- Joins the contact block of a key switch to its lock. Holds the detent behind and stops the key's turn in front.
- Datum: switch axis and rear face; heights forward, angles from +x, seen from the key.
- Rear: a flat cover at height 0, with sockets 6.2 across, 3.1 deep, at y ±15. Tie screws of 2.9 mm enter there, up to height 5.3.
- Star wheel: tip radius 7.9, front hub 14.8 across. Four sliders, 7.4 wide and 5.2 thick, move radially at 45 degrees and every 90. Springs 5.2 across push outward at radius 17.7 with up to 29 N.
- Coupler: 15 across, heights 6.8 to 10.5. Two lugs, 5 wide, to radius 11, turn from 45 to -45 degrees. Forced torque: 2 N m.
- Front: lock carrier and shell, 19.7 across, rest at height 13.5. Like sockets; 2.5 mm screws reach back to height 9.
- Dry surroundings; star wheel and sliders run in grease. 20,000 a year.

One wall serves two mechanisms here: the detent works behind it, the end stops in front. The part is moulded in PA6-GF30 V0 as a drum 37.8 mm across, parted at that wall so that both rooms open freely.

- **Web:** 1.1 mm thick, with a 15 mm bore for the star wheel's hub.
- **Guides:** four ways, 7.7 mm wide at the rear face, leave each slider 0.15 mm a side there and, with the draft, 0.10 mm at its front.
- **Stop ribs:** 2 N m puts 2000 / 22 = 91 N on each lug's tip. About 2 mm above the web, this bends a rib 9 mm long and 2.5 thick to 6 x 91 x 2 / (9 x 2.5²) = 19 MPa. The ribs run up to the front face, where they also back the lock shell.
- **Spigots:** 6 mm across and 3 long. The front two carry the torque onward at 2000 / 30 = 67 N each.
- **Screw holes:** blind from both ends, so front and rear screws never touch.

The model, in CadQuery:

```python
"""Detent housing."""

from math import radians, tan
import cadquery as cq

THROW = 90  # OFF to ON, clockwise
DRAFT, FULL_DRAFT = 0.5, 1
PLAY, RUN = 0.1, 0.15  # play on each side of what sits, and of what runs
WALL = 2
TIE_Y, BRACKET_SCREW_D = 15, 2.5
TIE_D = 2.9
PILOT = 9
BOSS = 3.2
STAR_TIP = 8
WEB_BORE = 15
DETENT_ROOM = 5.6
SLIDER_W = 7.4
GUIDE_END = 17.3
DETENT_SEAT_X = 17.7
DETENT_SPRING = {"outer": 5.2}
WEB_Z = DETENT_ROOM + 1.1
COUPLER_D = 15
LUG_W = 5
STOP_T = 2.5
DRUM_D, DRUM = 37.8, 13.5
SPIGOT_D, SPIGOT = 6, 3


def rib(z0, z1, x0, x1, width, turn, y=0):
    """A bar left standing in a pocket from z0 to z1, widening by the draft angle, turned about the axis."""
    grow = abs(z1 - z0) * tan(radians(DRAFT))
    return (
        cq.Workplane("XY", origin=((x0 + x1) / 2, y, z1))
        .rect(x1 - x0 + 2 * grow, width + 2 * grow)
        .extrude(z0 - z1, taper=DRAFT)
        .rotate((0, 0, 0), (0, 0, 1), turn)
    )


def room(z0, z1):
    """A round pocket from z0 to z1, around the bosses of the tie screws."""
    body = cq.Workplane("XY", origin=(0, 0, z0)).circle(inside).extrude(z1 - z0, taper=DRAFT)
    for turn in (90, 270):
        body = body.cut(rib(z0, z1, TIE_Y - BOSS, DRUM_D, 2 * BOSS, turn))
    return body


inside, guide = DRUM_D / 2 - WALL, SLIDER_W / 2 + RUN

web = cq.Workplane("XY", origin=(0, 0, WEB_Z))
housing = web.circle(DRUM_D / 2).extrude(-WEB_Z, taper=FULL_DRAFT)
housing = housing.union(
    cq.Workplane("XY", origin=(0, 0, WEB_Z)).circle(DRUM_D / 2).extrude(DRUM - WEB_Z, taper=FULL_DRAFT)
)

# room of the star wheel, the sliders' guides and the springs' seats
detent_room = room(0, DETENT_ROOM)
for turn in range(THROW // 2, 360, THROW):
    detent_room = detent_room.cut(
        rib(0, DETENT_ROOM, STAR_TIP - 0.3, STAR_TIP - 0.3 + inside, 2 * guide + 2.4, turn)
    )
for side in (1, -1):
    for length, width in (
        (2 * GUIDE_END + PLAY, 2 * guide),
        (2 * DETENT_SEAT_X + PLAY, DETENT_SPRING["outer"] + 2 * RUN),
    ):
        slot = (
            cq.Workplane("XY")
            .rect(length, width)
            .extrude(DETENT_ROOM, taper=DRAFT)
            .rotate((0, 0, 0), (0, 0, 1), side * THROW / 2)
        )
        detent_room = detent_room.union(slot)
housing = housing.cut(detent_room)

# room of the coupler, with four stop ribs that also back the lock shell
coupler_room = room(DRUM, WEB_Z)
for side in (1, -1):
    for turn in (0, 180):
        coupler_room = coupler_room.cut(
            rib(
                DRUM,
                WEB_Z,
                COUPLER_D / 2,
                COUPLER_D / 2 + inside,
                STOP_T,
                side * THROW / 2 + turn,
                y=side * (LUG_W + STOP_T) / 2,
            )
        )
housing = housing.cut(coupler_room)

# spigots with blind pilot holes
ties = [(0, TIE_Y), (0, -TIE_Y)]
for face, way, screw in ((0, -1, TIE_D), (DRUM, 1, BRACKET_SCREW_D)):
    spigots = (
        cq.Workplane("XY", origin=(0, 0, face))
        .pushPoints(ties)
        .circle(SPIGOT_D / 2)
        .extrude(way * SPIGOT, taper=FULL_DRAFT)
    )
    pilots = (
        cq.Workplane("XY", origin=(0, 0, face + way * SPIGOT))
        .pushPoints(ties)
        .circle(0.85 * screw / 2)
        .extrude(-way * PILOT, taper=FULL_DRAFT)
    )
    housing = housing.union(spigots).cut(pilots)

housing = housing.cut(cq.Workplane("XY").circle(WEB_BORE / 2).extrude(DRUM))

result = housing
```
